A rover carries one circuit board over the motors at each end. Design the support for one board; the other end is the same turned by half a turn. Take x from the rover's middle, y from its centre line and z from the tops of two posts.

- Posts: M5 threads at x = 120, y = ±12, z = 0.
- Battery cradle: a flange with its top at z = 15, ending at x = 51, with M3 threads at x = 45, y = ±10. A strap passes at x = 38.
- Motors reach up to z = -4.5.
- A beam crosses above x = 110, with its underside at z = 15.
- Board: 70 x 90 x 1.6 mm, centred at x = 92, with M3 holes 54 mm apart along x and 44 mm along y. It needs 7 mm free above it where it lies under the beam.
- One board sheds heat through soft pads, 4.5 mm thick, pressed between it and the support.
- Drops reach 20 g. 40 a year.

The supports differ in height by 15 mm, and the beam forces the board low. I fold one strip of 2 mm 5052 aluminium into a step. A tab 32 mm wide lies on the cradle's flange, drops at x = 53 to 55, and opens into a tray 64 mm wide that runs out to x = 128 over the posts.

The tray's underside is at z = 0, 4.5 mm above the motors. Four 4.2 mm holes take pressed-in standoffs, 6 mm long from the underside. The board's top is then at 7.6 mm, with 7.4 mm left under the beam. Between tray and board there is 4 mm, which squeezes the heat pads by 0.5 mm, and the aluminium spreads their heat.

The tab starts at x = 40, clear of the strap. Two M3 and two M5 clearance holes fix the ends. Nothing is handed, so the same part turns round for the other end.

The part in OpenSCAD (millimetres):

```openscad
// Board shelf. Bridges from the cradle's flange over the motors to two posts; origin at the rover's middle, level with the underside.

$fn = 96;
eps = 0.01;

SIDES = [-1, 1];
M3_CLEAR = 3.4;
M5_CLEAR = 5.5;
CLINCH_HOLE = 4.2;  // for M3 self-clinching nuts and standoffs
GRID = 20;
COLUMNS = 13;
ROWS = 4;
PLATE_L = COLUMNS * GRID;
PLATE_H = ROWS * GRID;
PLATE_Z = 42;
TOP_Z = PLATE_Z + PLATE_H;
END_X = (PLATE_L - GRID) / 2;
BEAM = 20;
SHEET_T = 2;
BEND_R = 2;
FLANGE_Z = TOP_Z - BEAM;
SHELF_X = [40, 128];
SHELF_W = 64;
SHELF_TAB = 32;
SHELF_RISER_X = 53;
SHELF_R = 3;
TAB_SCREW = [45, 10];
POST_Y = 12;
POST_L = 25;
SHELF_Z = PLATE_Z + BEAM + POST_L;
BOARD_X = 92;
BOARD_HOLES = [54, 44];
BOARD_SCREWS = [for (i = SIDES, j = SIDES) [i * BOARD_HOLES[0] / 2, j * BOARD_HOLES[1] / 2]];

t = SHEET_T;
high = FLANGE_Z - SHELF_Z;
wide_from = SHELF_RISER_X + t + BEND_R + 1;

// Points of an arc from angle a to angle b.
function arc(centre, r, a, b, steps = $fn / 4) =
    [for (i = [0:steps]) centre + r * [cos(a + (b - a) * i / steps), sin(a + (b - a) * i / steps)]];

// The bent strip from the tab down the riser to the plate, x along and y up.
module riser_section() {
    upper = [SHELF_RISER_X - BEND_R, high - BEND_R];
    lower = [SHELF_RISER_X + t + BEND_R, t + BEND_R];
    polygon(concat(
        [[SHELF_X[0], high]],
        arc(upper, BEND_R, 90, 0),
        arc(lower, BEND_R + t, 180, 270),
        [[wide_from + eps, 0], [wide_from + eps, t]],
        arc(lower, BEND_R, 270, 180),
        arc(upper, BEND_R + t, 0, 90),
        [[SHELF_X[0], high + t]]
    ));
}

module plate() {
    linear_extrude(t)
        translate([wide_from + SHELF_R, -SHELF_W / 2 + SHELF_R])
            offset(r = SHELF_R)
                square([SHELF_X[1] - wide_from - 2 * SHELF_R, SHELF_W - 2 * SHELF_R]);
}

module hole(position, d) {
    translate([position[0], position[1], -eps])
        cylinder(d = d, h = high + t + 2 * eps);
}

difference() {
    union() {
        rotate([90, 0, 0])
            linear_extrude(SHELF_TAB, center = true)
                riser_section();
        plate();
    }
    for (s = SIDES) {
        hole([TAB_SCREW[0], s * TAB_SCREW[1]], M3_CLEAR);
        hole([END_X, s * POST_Y], M5_CLEAR);
    }
    for (p = BOARD_SCREWS)
        hole([BOARD_X + p[0], p[1]], CLINCH_HOLE);
}
```
